This arm carries a pool robot's filter lid round the edge of the deck to a hidden hinge. Two per robot, 40,000 a year. The datum is the hinge axis, x rearward, y up.

Bearings of 6.3 mm bore lie from 5.9 to 12.8 mm on each side of the arm's middle plane. The lid has two bosses for 2.9 mm screws from below, ending at (57, -10.5) and (116, -24). The deck's underside comes down to 4.3 above the axis. Its rear edge ends at x = 25.5 and reaches up to y = 5; behind it a slot 13 wide lets the arm through. Below, keep above y = -60 near the hinge and -38 at the far boss.

The lid swings up by 110 degrees. There the arm must land under a stop at y = 0, from x = 22 to 25. A push on the open lid gives 1.9 N m per arm. It works wet and without grease.

The arm has to pass under the deck's edge and still swing up behind it, so it is a goose neck. Its inner curve has a radius of 27.4 mm about the hinge. The edge's far corner lies at 26.0, which leaves 1.4 mm. The eye has a radius of 4 under a deck that comes down to 4.3 above the axis.

At 110 degrees the neck's straight rear side meets the near edge of the stop. The 1.9 N m then presses there with about 85 N at 22 mm.

Acetal runs wet in plain bearings without grease. The arm is injection moulded, parted in its middle plane: pockets from both sides leave a 2.8 mm web between flanges of about 3 mm, so an 11 mm thick part cools evenly. The two 5.84 mm pins are moulded on and hollow. At each lid boss a 3.4 mm pad takes the screw, whose head sits in a well from below; a slide forms these holes.

The part in CadQuery (millimetres):

```python
"""Hinge arm. A goose neck that reaches from the lid under the deck. Its z is the hinge's axis, its x points rearward."""

import math
import cadquery as cq

DRAFT = 0.6
SMALL_CLEAR = 3.2
SMALL_BOSS = 6
HINGE_Y = 80
HINGE_Z = 239
HINGE_PIN = 6
EYE_R = 4
ARM_W, ARM_R, ARM_DEEP, ARM_KNEE, ARM_HEEL, ARM_PAD = 11, 27.4, 15, -112.2, -141, 3.4
ARM_SCREWS, ARM_WELL_Z = ((137, 228.5), (196, 215)), 200  # in the robot's frame, with the hinge's axis at HINGE_Y, HINGE_Z: each seat's place rearward and height, and the height where the screws' wells begin
KEEPER_W = 7


def tan(degrees):
    return math.tan(math.radians(degrees))


def polar(r, degrees):
    return r * math.cos(math.radians(degrees)), r * math.sin(math.radians(degrees))


def post(x, y, root, tip, d, draft=DRAFT):
    """A drafted round boss or core along z, d across at its tip."""
    h = abs(tip - root)
    return cq.Solid.makeCone(d / 2 + h * tan(draft), d / 2, h, cq.Vector(x, y, root), cq.Vector(0, 0, tip - root))


def arm_screw_holes():
    """Holes and wells of the screws in a hinge arm."""
    upright = lambda y, z, d, long: cq.Solid.makeCylinder(d / 2, long, cq.Vector(y - HINGE_Y, z - HINGE_Z, 0), cq.Vector(0, -1, 0))
    holes = [upright(y, z + 0.5, SMALL_CLEAR, ARM_PAD + 1) for y, z in ARM_SCREWS]
    wells = [upright(y, z - ARM_PAD, SMALL_BOSS, z - ARM_PAD - ARM_WELL_Z) for y, z in ARM_SCREWS]
    return holes + wells


def line(p, q, inset=0):
    """The line from p to q, moved to its left by inset, as a point and a direction."""
    p, q = cq.Vector(*p), cq.Vector(*q)
    u = (q - p).normalized()
    return p + cq.Vector(-u.y, u.x) * inset, u


def corner(a, b):
    """Where two lines meet."""
    (p, u), (q, v) = a, b
    return p + u * ((q - p).cross(v).z / u.cross(v).z)


def on_circle(a, r, side):
    """Where a line enters (side -1) or leaves (side 1) the circle of radius r about the hinge's axis."""
    p, u = a
    foot = p - u * p.dot(u)
    return foot + u * (side * math.sqrt(r**2 - foot.dot(foot)))


outer, half = ARM_R + ARM_DEEP, ARM_W / 2
(near, high), (far, low) = [(y - HINGE_Y, z - HINGE_Z) for y, z in ARM_SCREWS]


def outline(z):
    """The arm's drafted outline at height z."""
    inset = z * tan(DRAFT)
    behind, ahead, top = polar(EYE_R, ARM_KNEE + 85), polar(EYE_R, ARM_HEEL - 85), polar(ARM_R, -10)
    back = line(ahead, polar(outer, ARM_HEEL), inset)
    front = line(polar(ARM_R, ARM_KNEE), behind, inset)
    path = [polar(outer, -38), (near + 6, high - ARM_DEEP - 1), (far + 6, low - 8), (far + 6, low), (far - 6, low), (near + 6, high), (near - 6, high), top]
    sides = [line(p, q, inset) for p, q in zip(path, path[1:])]

    # the fillet between the neck and the underside
    r = 12 + inset
    centre = on_circle(line(path[0], path[1], -12), outer + 12, 1)
    u = sides[0][1]
    to_neck, to_side = centre.normalized() * -1, cq.Vector(-u.y, u.x)
    middle = (to_neck + to_side).normalized()

    wire = (
        cq.Workplane("XY", origin=(0, 0, z))
        .moveTo(*on_circle(front, EYE_R - inset, 1).toTuple()[:2])
        .threePointArc(polar(EYE_R - inset, 55), on_circle(back, EYE_R - inset, -1).toTuple()[:2])
        .lineTo(*on_circle(back, outer - inset, 1).toTuple()[:2])
        .threePointArc(polar(outer - inset, -90), (centre + to_neck * r).toTuple()[:2])
        .threePointArc((centre + middle * r).toTuple()[:2], (centre + to_side * r).toTuple()[:2])
    )
    for a, b in zip(sides, sides[1:]):
        wire = wire.lineTo(*corner(a, b).toTuple()[:2])
    return (
        wire.lineTo(*on_circle(sides[-1], ARM_R + inset, -1).toTuple()[:2])
        .threePointArc(polar(ARM_R + inset, -60), on_circle(front, ARM_R + inset, -1).toTuple()[:2])
        .close()
        .val()
    )


def polygon(*points):
    return cq.Wire.makePolygon([cq.Vector(x, y, half) for x, y in points], close=True)


heel_end, pad_end = line((0, -1.5), polar(99, ARM_HEEL + 1)), line((0, -1.5), polar(99, -14.5))
neck_pocket = (
    cq.Workplane("XY", origin=(0, 0, half))
    .moveTo(*on_circle(heel_end, outer - 3, 1).toTuple()[:2])
    .threePointArc(polar(outer - 3, -80), on_circle(pad_end, outer - 3, 1).toTuple()[:2])
    .lineTo(*on_circle(pad_end, ARM_R + 3, 1).toTuple()[:2])
    .threePointArc(polar(ARM_R + 3, -80), on_circle(heel_end, ARM_R + 3, 1).toTuple()[:2])
    .close()
    .val()
)
pockets = [
    neck_pocket,
    polygon(polar(4.6, -145), polar(ARM_R, -138), polar(ARM_R, -118), polar(4.6, -106)),
    polygon((41, -11.2), (39, -17), (33.5, -24.5), (near - 5.5, -23.2), (near - 5.5, high - 3)),
    polygon((near + 7, high - 3), (near + 7, high - ARM_DEEP + 1.5), (far - 7, low - 4.6), (far - 7, low - 2.6)),
]

arm = cq.Workplane(obj=cq.Solid.makeLoft([outline(0), outline(half)], True))
deep = half - 1.4
for pocket in pockets:
    floor = pocket.offset2D(-deep * tan(1), "intersection")[0].moved(cq.Location(cq.Vector(0, 0, -deep)))
    arm = arm.cut(cq.Workplane(obj=cq.Solid.makeLoft([pocket, floor], True)))
arm = arm.union(cq.Workplane(obj=post(0, 0, 0, half + KEEPER_W, HINGE_PIN - 0.16)))
arm = arm.cut(cq.Workplane(obj=post(0, 0, half + KEEPER_W, 1.2, 2.4)))
arm = arm.mirror("XY", union=True)
for hole in arm_screw_holes():
    arm = arm.cut(cq.Workplane(obj=hole))

result = arm
```
